Housing and cylinder of a small two-jaw air gripper, 1,200 a year. Datum: middle of the base, X across, Z up.
- Piston: 10 mm, seal 10.4 free, inserted from below; 8 bar on either side
- Rod: 2.98 mm; O-ring 2.8 × 1, kept by a pressed washer 6.06 × 3, lower face at Z 23
- Rod's crosshead: 9 mm, flats 6.85, down to Z 34.2
- End plug: flange 10.84 × 0.8, land 10.52 with an O-ring 8.5 × 1 in a 9 mm groove; DIN 472 ring 11 × 1 at Z 0.7
- Jaws: 6.85 thick, on 3 mm dowels at X ±13, Z 40, reaching 4.3 below them
- Adapter behind: 3 mm dowels at X ±10, Z 29; M3 screws at X ±7, Z 14; M3 cap screw at X −10, Z 6
- M5 and M3 air fittings, each with a throttle 2.03 × 2.5
- 3 mm switch beside the cylinder, clamped
- Room: 36 × 16 mm

Most of the holes here are fits, seal faces or threads, so I mill the body from 6061-T6 bar and hard anodise it. Cylinder and rod guide then run on the coat without liners. Threads, dowel holes and press seats are masked, as the coat would close an H7 hole by more than its 0.01 mm tolerance.

At 32 × 14 × 45 mm, the 10 mm bore leaves 2 mm of wall front and back, and 0.7 mm beside the tips of the mounting threads, which are therefore blind. Up to Z 7.5 the bore is at least 10.6 mm, so the piston seal passes the lower air duct without touching it; a cone of 30° a side then squeezes it into the cylinder.

The jaw slot is 7 mm wide and 10 deep, which leaves 3.5 mm walls for the dowels. A pocket 1.5 mm deep in its floor takes the crosshead. Chamfers at the slot's mouths lead in jaws and crosshead.

The M5 port goes straight from the left side to the top of the cylinder. The M3 port, in front, meets a cross drilling from the right, whose mouth is a press seat for a 2.5 mm ball.

CAD program (FreeCAD, mm):

```python
"""Body."""

from math import radians, tan

import FreeCAD as App
import Part
from FreeCAD import Vector

M2, M3, M5 = 2, 3, 5
PITCH = {M2: 0.4, M3: 0.5, M5: 0.8}
M3_MOUTH = 3.6
TAP_LEAD, TAP_ROOM = 2, 1.5  # pitches from the full thread to the tip of a tap, and from there to the floor
WIDTH, THICK, HEIGHT = 32, 14, 45
CORNER = 2  # chamfer of the upper corners
EDGE = 0.25  # edge break
SLOT_W, SLOT_LEAD = 7, 0.4  # its chamfers lead in the crosshead from above and the jaws from the sides
SLOT_FLOOR, SLOT_MOUTH_R = 35, 0.9
PIVOT_X, PIVOT_Z = 13, 40
PIVOT_SEAT = 2.97
PIVOT_MOUTH = 3.5
MOUNT_X, MOUNT_Z = 7, 14  # two M3 mounting threads in each broad face
MOUNT_THREAD = 4.5  # full thread; blind, to keep a wall to the cylinder
LOWER_X, LOWER_Z = 10, 6  # screw hole on the left, opening port on the right
SCREW_HOLE, COUNTERBORE_D, COUNTERBORE_DEPTH = 3.4, 6, 3.4  # for an ISO 4762 M3 screw
DOWEL_X, DOWEL_Z, DOWEL_D, DOWEL_DEPTH = 10, 29, 3, 4.5  # H7 to 0.5 off the floor, for ISO 8734 pins
CLOSE_Z, CLOSE_MOUTH, CLOSE_THREAD = 22, 5.4, 5  # in the left side; full thread
OPEN_THREAD = 4  # full thread
DUCT_D, OPEN_DUCT_Y = 1.5, 2.3  # cross drillings into the bore
BALL_SEAT = 2.43
BALL_DEPTH = 3
BALL_MOUTH = 3
THROTTLE_SEAT, THROTTLE_DEPTH = 2, 2  # H7
THROTTLE_MOUTH = M3 - PITCH[M3]  # the point of the M3 tap drill forms this lead-in
SWITCH_X, SWITCH_Y, SWITCH_D = 13.65, -1.45, 3.1
CLAMP_X, CLAMP_Z, CLAMP_MOUTH = 14, 15.5, 2.2
BORE, BORE_TOP = 10, 23
ENTRY_D, ENTRY_TOP = 10.6, 7.5  # wider than the piston seal, which so passes the opening duct unsqueezed
PLUG_SEAT, PLUG_SHOULDER = 11, 2.6
RING_GROOVE_D, RING_GROOVE_W, RING_Z = 11.4, 1.1, 0.7  # DIN 472 groove for an 11 mm bore
SEAL_LEAD_ANGLE = 30  # cones that lead the seals into entry and cylinder
LEAD, SMALL_LEAD = 0.3, 0.2  # lead-ins of other bores and ends
DRILL_POINT = 118  # cone of the lead-ins deep in a bore
WASHER_SEAT, WASHER_H = 6, 3
GLAND_D, GLAND_H = 4.6, 1.4  # squeezes the rod seal by 19 %, and by 10 to 26 % over the ISO 3601 limits of its cord
GUIDE_D = 3.07
POCKET_LENGTH, POCKET_DEPTH = 14, 1.5  # in the slot floor and as wide, for the crosshead of the rod
WASHER_TOP = BORE_TOP + WASHER_H
GUIDE_TOP = SLOT_FLOOR - POCKET_DEPTH
PIVOTS = [(-PIVOT_X, PIVOT_Z), (PIVOT_X, PIVOT_Z)]
MOUNTS = [(-MOUNT_X, MOUNT_Z), (MOUNT_X, MOUNT_Z)]
DOWELS = [(-DOWEL_X, DOWEL_Z), (DOWEL_X, DOWEL_Z)]
# Mouths of the drillings: centre, and direction into the body
SWITCH_MOUTH = (Vector(SWITCH_X, SWITCH_Y, 0), Vector(0, 0, 1))
CLOSE_PORT = (Vector(-WIDTH / 2, 0, CLOSE_Z), Vector(1, 0, 0))
OPEN_PORT = (Vector(LOWER_X, -THICK / 2, LOWER_Z), Vector(0, 1, 0))
OPEN_DUCT_MOUTH = (Vector(WIDTH / 2, OPEN_DUCT_Y, LOWER_Z), Vector(-1, 0, 0))
DUCT_DEPTH = (WIDTH - BORE) / 2 + DUCT_D
OPEN_DUCT_DEPTH = THICK / 2 + OPEN_DUCT_Y + DUCT_D / 2


def front(x, z):
    """Mouth of a hole in the front face."""
    return Vector(x, -THICK / 2, z), Vector(0, 1, 0)


def back(x, z):
    """Mouth of a hole in the back face."""
    return Vector(x, THICK / 2, z), Vector(0, -1, 0)


def core(thread):
    """Tap drill of a metric coarse thread."""
    return round(thread - PITCH[thread], 2)


def tapped(thread, full):
    """Depth of the tap's tip for that length of full thread."""
    return full + TAP_LEAD * PITCH[thread]


def drilled(thread, full):
    """Depth of the blind core hole for that length of full thread."""
    return tapped(thread, full) + TAP_ROOM * PITCH[thread]


def port_floors():
    """Floors of the closing port and the opening port."""
    ports = [(CLOSE_PORT, drilled(M5, CLOSE_THREAD)), (OPEN_PORT, drilled(M3, OPEN_THREAD))]
    return [(point + direction * depth, direction) for (point, direction), depth in ports]


def seal_lead(wide, narrow):
    """Length of the cone that leads a seal from one bore into the next."""
    return (wide - narrow) / 2 / tan(radians(SEAL_LEAD_ANGLE))


def sink(radius, mouth, depth, point, direction, angle=90):
    """A hole with a countersink, from that point in that direction."""
    hole = Part.makeCylinder(radius, depth, point, direction)
    cone = Part.makeCone(mouth / 2, 0, mouth / 2 / tan(radians(angle / 2)), point, direction)
    return hole.fuse(cone)


def polygon_face(points):
    return Part.Face(Part.makePolygon(points + points[:1]))


def body_outline():
    points = [
        (-WIDTH / 2, 0), (WIDTH / 2, 0), (WIDTH / 2, HEIGHT - CORNER), (WIDTH / 2 - CORNER, HEIGHT),
        (-WIDTH / 2 + CORNER, HEIGHT), (-WIDTH / 2, HEIGHT - CORNER)]
    return polygon_face([Vector(x, -THICK / 2, z) for x, z in points])


body = body_outline().extrude(Vector(0, THICK, 0))
body = body.makeChamfer(EDGE, [e for e in body.Edges if abs(abs(e.CenterOfMass.y) - THICK / 2) < 1e-6])

# Jaw slot, with its upper edges chamfered
half = [(SLOT_W / 2, SLOT_FLOOR), (SLOT_W / 2, HEIGHT - SLOT_LEAD), (SLOT_W / 2 + SLOT_LEAD, HEIGHT)]
slot = half + [(-y, z) for y, z in reversed(half)]
body = body.cut(polygon_face([Vector(-WIDTH / 2, y, z) for y, z in slot]).extrude(Vector(WIDTH, 0, 0)))

# Lead-ins of its side mouths, and the pocket for the crosshead
mouth_w = SLOT_W + 2 * SLOT_LEAD
mouth_x = WIDTH / 2 - SLOT_LEAD
mouth = Part.makeBox(SLOT_LEAD + 1, mouth_w, HEIGHT, Vector(mouth_x, -mouth_w / 2, SLOT_FLOOR - SLOT_LEAD))
mouth = mouth.makeFillet(SLOT_MOUTH_R, [e for e in mouth.Edges if abs(e.Vertexes[0].X - e.Vertexes[1].X) > 1e-6])
mouth = mouth.makeChamfer(SLOT_LEAD, [e for e in mouth.Edges if abs(e.CenterOfMass.x - mouth_x) < 1e-6])
body = body.cut(mouth)
body = body.cut(mouth.rotated(Vector(0, 0, 0), Vector(0, 0, 1), 180))

r = SLOT_W / 2
x = POCKET_LENGTH / 2 - r
pocket = Part.Wire([
    Part.LineSegment(Vector(-x, -r, SLOT_FLOOR), Vector(x, -r, SLOT_FLOOR)).toShape(),
    Part.Arc(Vector(x, -r, SLOT_FLOOR), Vector(x + r, 0, SLOT_FLOOR), Vector(x, r, SLOT_FLOOR)).toShape(),
    Part.LineSegment(Vector(x, r, SLOT_FLOOR), Vector(-x, r, SLOT_FLOOR)).toShape(),
    Part.Arc(Vector(-x, r, SLOT_FLOOR), Vector(-x - r, 0, SLOT_FLOOR), Vector(-x, -r, SLOT_FLOOR)).toShape(),
])
body = body.cut(Part.Face(pocket).extrude(Vector(0, 0, -POCKET_DEPTH)))

# Plug seat, ring groove, entry, cylinder, washer seat, seal gland and rod guide
bore = [
    (0, 0), (PLUG_SEAT / 2 + SMALL_LEAD, 0), (PLUG_SEAT / 2, SMALL_LEAD),
    (PLUG_SEAT / 2, RING_Z), (RING_GROOVE_D / 2, RING_Z),
    (RING_GROOVE_D / 2, RING_Z + RING_GROOVE_W), (PLUG_SEAT / 2, RING_Z + RING_GROOVE_W),
    (PLUG_SEAT / 2, PLUG_SHOULDER), (ENTRY_D / 2, PLUG_SHOULDER + seal_lead(PLUG_SEAT, ENTRY_D)),
    (ENTRY_D / 2, ENTRY_TOP), (BORE / 2, ENTRY_TOP + seal_lead(ENTRY_D, BORE)),
    (BORE / 2, BORE_TOP), (WASHER_SEAT / 2 + LEAD, BORE_TOP), (WASHER_SEAT / 2, BORE_TOP + LEAD),
    (WASHER_SEAT / 2, WASHER_TOP), (GLAND_D / 2 + SMALL_LEAD, WASHER_TOP),
    (GLAND_D / 2, WASHER_TOP + SMALL_LEAD / tan(radians(DRILL_POINT / 2))),
    (GLAND_D / 2, WASHER_TOP + GLAND_H), (GUIDE_D / 2, WASHER_TOP + GLAND_H),
    (GUIDE_D / 2, GUIDE_TOP - LEAD), (GUIDE_D / 2 + LEAD, GUIDE_TOP), (0, GUIDE_TOP)]
bore_face = polygon_face([Vector(x, 0, z) for x, z in bore])
body = body.cut(bore_face.revolve(Vector(0, 0, 0), Vector(0, 0, 1), 360))

# Pivot seats and mounting threads
for face in (front, back):
    for x, z in PIVOTS:
        body = body.cut(sink(PIVOT_SEAT / 2, PIVOT_MOUTH, THICK / 2, *face(x, z)))
    for x, z in MOUNTS:
        body = body.cut(sink(M3 / 2, M3_MOUTH, tapped(M3, MOUNT_THREAD), *face(x, z)))
        body = body.cut(Part.makeCylinder(core(M3) / 2, drilled(M3, MOUNT_THREAD), *face(x, z)))

# Dowel holes and the far end of the screw hole
for x, z in DOWELS:
    body = body.cut(sink(DOWEL_D / 2, DOWEL_D + 2 * LEAD, DOWEL_DEPTH, *back(x, z)))
body = body.cut(sink(SCREW_HOLE / 2, SCREW_HOLE + 2 * EDGE, THICK, *back(-LOWER_X, LOWER_Z)))

# Counterbored screw hole and switch clamp
body = body.cut(sink(COUNTERBORE_D / 2, COUNTERBORE_D + 2 * EDGE, COUNTERBORE_DEPTH, *front(-LOWER_X, LOWER_Z)))
body = body.cut(sink(M2 / 2, CLAMP_MOUTH, THICK / 2 + SWITCH_Y, *front(CLAMP_X, CLAMP_Z)))

# Switch bore
body = body.cut(sink(SWITCH_D / 2, M3_MOUTH, SLOT_FLOOR, *SWITCH_MOUTH))

# Opening port, with its duct to the cross drilling
body = body.cut(sink(M3 / 2, M3_MOUTH, tapped(M3, OPEN_THREAD), *OPEN_PORT))
body = body.cut(Part.makeCylinder(core(M3) / 2, drilled(M3, OPEN_THREAD), *OPEN_PORT))
body = body.cut(Part.makeCylinder(DUCT_D / 2, OPEN_DUCT_DEPTH, *OPEN_PORT))

# Closing port, both cross drillings, and the seats of the throttles and of the ball that shuts the opening duct
body = body.cut(sink(M5 / 2, CLOSE_MOUTH, tapped(M5, CLOSE_THREAD), *CLOSE_PORT))
body = body.cut(Part.makeCylinder(core(M5) / 2, drilled(M5, CLOSE_THREAD), *CLOSE_PORT))
for duct in (CLOSE_PORT, OPEN_DUCT_MOUTH):
    body = body.cut(Part.makeCylinder(DUCT_D / 2, DUCT_DEPTH, *duct))
for floor in port_floors():
    body = body.cut(sink(THROTTLE_SEAT / 2, THROTTLE_MOUTH, THROTTLE_DEPTH, *floor, angle=DRILL_POINT))
body = body.cut(sink(BALL_SEAT / 2, BALL_MOUTH, BALL_DEPTH, *OPEN_DUCT_MOUTH))

result = body.removeSplitter()
Part.show(result)
```
